An installer squeezes this hinged cover shut to wire a shielded jack. It must also screen the wires and grip the cable from above. Datum: centre of the jack's front, x rearward, z up.

- Hinge: blind slots 1.8 mm wide and 0.75 mm deep in ears with outer faces at y ±6.38, centred at x 15.6, z 7.7. They are open at the top, and are staked once the cover has been dropped in.
- Wire cap: flat back at x 24.3 when shut, 12.5 mm wide. Drive it the last 2.3 mm within 30° of swing, with 100 N.
- Hand: presses near x 28, at most 80 N.
- Opposite cover: meets this one near z 0. It offers ledges at z -2.4, x 25.8 to 27.6, outward of y ±5.5, to hold both shut; a thumbnail must reopen them.
- Cable: 6 to 8 mm, on a sliding support whose seat moves from z -3.55 to -5.8. A tie will go round both.
- Room: to x 40, 16.5 mm wide.
- Yearly need: 500,000.

Screening, hinge and cable grip together suit one nickel-plated zinc casting, with a roof 0.8 mm thick.

Round noses of 1.5 mm radius push the cap. Their centres lie 10.2 mm behind and 7.4 mm below the hinge, so 30° gives 10.2 cos 30° + 7.4 sin 30° - 10.2 = 2.3 mm. At the end the hand needs 100 x 7.4 / 12.65 = 58 N before friction. Each 1.6 mm stud then carries about 58 N at 0.41 mm from the wall, or 59 MPa.

Two tongues hang about 12 mm from the roof and thin toward their tips, so that zinc can give the 0.3 mm their barbs need. Sloped barb flanks let a thumbnail open them. Slots in the roof let a two-part die form noses and barbs without slides.

Three teeth at z 2.25 face the cable, leaving 5.8 to 8.05 mm. The neck ends in a flange of 6.45 mm radius that keeps the tie on. Curved grooves mark the grip.

The part in FreeCAD (millimetres):

```python
"""Upper wing."""

from math import asin, cos, radians, sin, tan
import FreeCAD as App
import Part
from FreeCAD import Vector

LENGTH, WIDTH, AXIS_Z = 36, 14.8, 10
WALL = 0.8
EDGE_R = 0.25
DRAFT, CORE_DRAFT = 0.5, 1
PIVOT_X, PIVOT_Z, STUD_D, STUD_Y = 15.6, 7.7, 1.6, 5.75
ROOM_Y, ROOF_Z = 6.45, AXIS_Z - WALL
UPPER_ROOF_X = 19.4
UPPER_END = 31
STEP_Z, SEAM, RIDGE_Z = 3.55, 0.2, 0.45  # the upper wing is widest at its ridge
GRIP_X, GRIP_PITCH, GRIP_Y, GRIP_W = 22.25, 1.5, 4.1, 0.55
SLOT_X = (23.2, 28)
SLOT_Y = (5.45, 6.45)
SLOT_R = 0.35
CABLE_R, NECK_R, NECK_Y, FLANGE_R, FLANGE_T = 4, 5.3, 3.2, 6.45, 0.8
BAR_Y, BAR_Z = (5.3, 6.4), (-0.25, 0.85)
PRESS_X, PRESS_R, PRESS_Y = 24.3, 1.5, 5.5  # noses that drive the cap
CATCH_X0, CATCH_T, LEDGE_Z, BARB, BARB_RISE = 25.9, (0.9, 0.6), 2.4, 0.35, 0.15  # tongues that hold the wings shut
CATCH_PLAY = 0.15  # the barbs pass the ledges by this much before the wings meet
BARB_Z = LEDGE_Z + CATCH_PLAY
JAW_X = 30.7
JAW_PITCH = 1.8
JAW_Z = 2.25

X, Y, Z = Vector(1, 0, 0), Vector(0, 1, 0), Vector(0, 0, 1)


def outline(points, u_axis, v_axis):
    """A face through corners (u, v), or (u, v, radius) where they are round."""
    corners = [u_axis * p[0] + v_axis * p[1] for p in points]
    bends = []
    for i, point in enumerate(points):
        corner = corners[i]
        if len(point) == 2:
            bends.append((corner,))
            continue
        radius = point[2]
        back = (corners[i - 1] - corner).normalize()
        ahead = (corners[(i + 1) % len(corners)] - corner).normalize()
        half = back.getAngle(ahead) / 2
        inward = (back + ahead).normalize()
        bends.append((
            corner + back * (radius / tan(half)),
            corner + inward * (radius / sin(half) - radius),
            corner + ahead * (radius / tan(half)),
        ))
    edges = []
    for i, bend in enumerate(bends):
        edges.append(Part.LineSegment(bends[i - 1][-1], bend[0]).toShape())
        if len(bend) == 3:
            edges.append(Part.Arc(*bend).toShape())
    return Part.Face(Part.Wire(edges))


def rectangle(u0, u1, v0, v1, *radius):
    return [(u0, v0, *radius), (u1, v0, *radius), (u1, v1, *radius), (u0, v1, *radius)]


def both_sides(half):
    """A shape and its mirror image on the other side of the middle."""
    return Part.makeCompound([half, half.mirror(Vector(0, 0, 0), Y)])


def across(points, y0, y1):
    """Extrudes a side outline (x, z) from y0 to y1 on both sides; from y0 = 0 it runs right through."""
    plate = outline(points, X, Z)
    if y0:
        return both_sides(plate.translated(Vector(0, y0, 0)).extrude(Vector(0, y1 - y0, 0)))
    return plate.translated(Vector(0, -y1, 0)).extrude(Vector(0, 2 * y1, 0))


def along(x0, x1, y0, y1, z0, z1):
    """Extrudes a rectangle from x0 to x1 on both sides; from y0 = 0 it is one, about the middle."""
    if y0:
        return both_sides(Part.makeBox(x1 - x0, y1 - y0, z1 - z0, Vector(x0, y0, z0)))
    return Part.makeBox(x1 - x0, 2 * y1, z1 - z0, Vector(x0, -y1, z0))


def endwise(points, x0, x1):
    """Extrudes an end outline (y, z) and its mirror image from x0 to x1."""
    half = outline(points, Y, Z).translated(Vector(x0, 0, 0)).extrude(Vector(x1 - x0, 0, 0))
    return both_sides(half)


def lean(depth, draft=DRAFT):
    return depth * tan(radians(draft))


UPPER_SIDE = [(16.4, 0, 0.3), (16.3, 3.1, 0.5), (13.65, 5.65, 0.5), (13.55, 9.05, 2), (16.2, AXIS_Z, 1.5), (29.6, AXIS_Z, 0.8), (UPPER_END - lean(8.6), 8.6, 0.8), (UPPER_END, RIDGE_Z, 20),
              (UPPER_END - lean(6.3), -6.3, 0.4), (30.15, -6.3, 0.5), (29.5, -5, 1), (29.5, -STEP_Z), (28.45, -STEP_Z), (27.9, 0, 3.2)]


def wing_room(roof_x, end):
    """The drafted hollow of a wing: open at the seam, at the front, and ahead of the roof."""
    back, mouth = end - WALL - 0.1, ROOM_Y + lean(ROOF_Z + 8, CORE_DRAFT)
    stud = ROOM_Y + lean(ROOF_Z - PIVOT_Z, CORE_DRAFT)
    section = outline(
        [(-mouth, -8), (mouth, -8), (ROOM_Y, ROOF_Z), (-ROOM_Y, ROOF_Z)], Y, Z
    ).extrude(Vector(LENGTH, 0, 0))
    return (
        across([(12, -8), (back + lean(16.4, CORE_DRAFT), -8), (back, 8.4, 0.5), (back - 0.8, ROOF_Z, 0.5), (12, ROOF_Z)], 0, WIDTH)
        .common(section)
        .fuse(along(12, roof_x, 0, stud, PIVOT_Z, AXIS_Z + 1))
    )


def wing_slots(end, floor, *radius):
    """Two slots in the roof, through which the die forms the noses and the catch."""
    (inner, outer), start, top = SLOT_Y, SLOT_X[0], AXIS_Z + 1
    wires = []
    for z in (floor, top):
        d = lean(z + BARB_Z)
        face = outline(rectangle(start, end, inner - d, outer + d, *radius), X, Y)
        wires.append(face.translated(Vector(0, 0, z)).OuterWire)
    return both_sides(Part.makeLoft(wires, True, True))


def nose(end, top):
    """Its round front slides on the cap's back, with most leverage where the forks cut the insulation."""
    heel = (PRESS_X, SEAM + 0.1 + lean(PRESS_R, 22.5))
    return [(PRESS_X, SEAM + 0.05), (*heel, PRESS_R), (PRESS_X + top - heel[1], top), (end, top), (end, SEAM + 0.05)]


def grip_groove(x):
    """A curved groove with round ends, its middle at x."""
    r, h = (GRIP_Y**2 + 0.6**2) / (2 * 0.6), GRIP_W / 2
    angle = asin(GRIP_Y / r)

    def at(q, a):
        return Vector(x + r - q * cos(a), q * sin(a), AXIS_Z)

    left, right = (
        at(r, a) + Vector(sin(angle), side * cos(angle), 0) * h
        for a, side in ((angle, 1), (-angle, -1))
    )
    arcs = [
        Part.Arc(at(r + h, -angle), at(r + h, 0), at(r + h, angle)),
        Part.Arc(at(r + h, angle), left, at(r - h, angle)),
        Part.Arc(at(r - h, angle), at(r - h, 0), at(r - h, -angle)),
        Part.Arc(at(r - h, -angle), right, at(r + h, -angle)),
    ]
    return Part.Face(Part.Wire([arc.toShape() for arc in arcs])).extrude(Vector(0, 0, -0.15))


def wing_shell(side, roof_x, end, ridge, slot_end):
    """What both wings have: side walls, roof and back, two studs and the grip."""
    half, top = WIDTH / 2, WIDTH / 2 - lean(11)
    section = outline(
        [(-top, ridge - 11), (top, ridge - 11), (half, ridge), (top, ridge + 11), (-top, ridge + 11), (-half, ridge)], Y, Z
    ).extrude(Vector(LENGTH, 0, 0))
    # the rims of the flanks are round, the ridges stay sharp
    shell = across(side, 0, WIDTH).common(section)
    rims = [e for e in shell.Edges if 1 < abs(e.CenterOfMass.y) < half - 1e-4]
    shell = shell.makeFillet(EDGE_R, rims)
    # the walls stay thicker under the slots
    shell = shell.cut(
        wing_room(roof_x, end).cut(along(SLOT_X[0] + SLOT_R, slot_end, SLOT_Y[1] - 0.2, WIDTH, -AXIS_Z, AXIS_Z))
    )
    # studs
    studs = both_sides(Part.makeCylinder(STUD_D / 2, 1, Vector(PIVOT_X, STUD_Y, PIVOT_Z), Y))
    shell = shell.fuse(studs)
    # five curved grooves
    for k in range(5):
        shell = shell.cut(grip_groove(GRIP_X + k * GRIP_PITCH + end - UPPER_END))
    return shell


def neck(section, half_width, floor):
    """A section (x, radius) turned about the cable, and cut to a width and a floor."""
    # the turn starts below the cable, so the floor cuts the seam away
    return (
        outline(section, X, Vector(0, 0, -1))
        .revolve(Vector(0, 0, 0), X, 360)
        .common(along(0, LENGTH + 1, 0, half_width, floor, AXIS_Z))
    )


wing = wing_shell(UPPER_SIDE, UPPER_ROOF_X, UPPER_END, RIDGE_Z, SLOT_X[1] - SLOT_R)

# two tapered, springy tongues
face, foot, tip, end = SLOT_Y[0], -BARB_Z, -STEP_Z + 0.2, SLOT_X[1]
side = [(CATCH_X0, 9.5), (CATCH_X0 + 0.4, tip), (end - 0.3, tip), (end, 9.5)]
tongues = endwise(
    [(face - lean(12) - CATCH_T[0], 9.5), (face - CATCH_T[1], tip), (face, tip), (face, 9.5)], PRESS_X, UPPER_END
).common(across(side, 0, WIDTH))
wing = wing.fuse(tongues).cut(wing_slots(end, foot, SLOT_R))

# their barbs, with a ramp below and in front, hook under the lower wing's noses
reach = face + BARB + 0.02
ramp = outline(
    [(CATCH_X0, face - 0.2), (CATCH_X0 + 1, reach), (end, reach), (end, -reach), (CATCH_X0 + 1, -reach), (CATCH_X0, 0.2 - face)], X, Y
).translated(Vector(0, 0, -AXIS_Z)).extrude(Vector(0, 0, 2 * AXIS_Z))
barbs = (
    endwise([(face - 0.1, foot), (face, foot), (face + BARB, foot - BARB_RISE), (face + BARB, foot - BARB_RISE - 0.15), (face, tip), (face - 0.1, tip)], PRESS_X, UPPER_END)
    .common(across(side, 0, WIDTH))
    .common(ramp)
)
wing = wing.fuse(barbs)

# noses
wing = wing.fuse(across(nose(CATCH_X0 - 0.2, 2.1), PRESS_Y, ROOM_Y + 0.2))

# saddle, side bars and flange of the neck; the installer's tie goes round it and draws the cable saddle up
start, front = UPPER_END - 0.3, LENGTH - FLANGE_T
saddle = neck([(start, CABLE_R), (front + 0.2, CABLE_R), (front + 0.2, NECK_R), (start + 0.25, NECK_R, 0.3), (start + 0.2, NECK_R + 0.6), (start, NECK_R + 0.6)], NECK_Y, 0)
bars = endwise(rectangle(*BAR_Y, *BAR_Z, 0.2), start, front + 0.2)
flange = neck(
    [(front, CABLE_R), (LENGTH, CABLE_R), (LENGTH, FLANGE_R, 0.3), (front, FLANGE_R, 0.3)], WIDTH, BAR_Z[0]
).common(
    across([(front - lean(1), RIDGE_Z - 1), (LENGTH + lean(1), RIDGE_Z - 1), (LENGTH - lean(7), RIDGE_Z + 7), (front + lean(7), RIDGE_Z + 7)], 0, WIDTH)
)
wing = wing.fuse(saddle).fuse(bars).fuse(flange)

# the cable's arch in the back
arch = outline(
    [(-CABLE_R - 0.15, -8), (CABLE_R + 0.15, -8), (CABLE_R, 0), (-CABLE_R, 0)], Y, Z
).translated(Vector(29, 0, 0)).extrude(Vector(8, 0, 0))
cable = Part.makeCylinder(CABLE_R, 8, Vector(29 + 8, 0, 0), Vector(-1, 0, 0))
wing = wing.cut(arch).cut(cable)

# teeth that bite into the screen and the jacket
for x in (JAW_X + k * JAW_PITCH for k in range(3)):
    wing = wing.fuse(across([(x - 0.2, JAW_Z), (x + 0.2, JAW_Z), (x + 0.45, CABLE_R + 0.3), (x - 0.45, CABLE_R + 0.3)], 0, 2))

result = wing.removeSplitter()
Part.show(result)
```
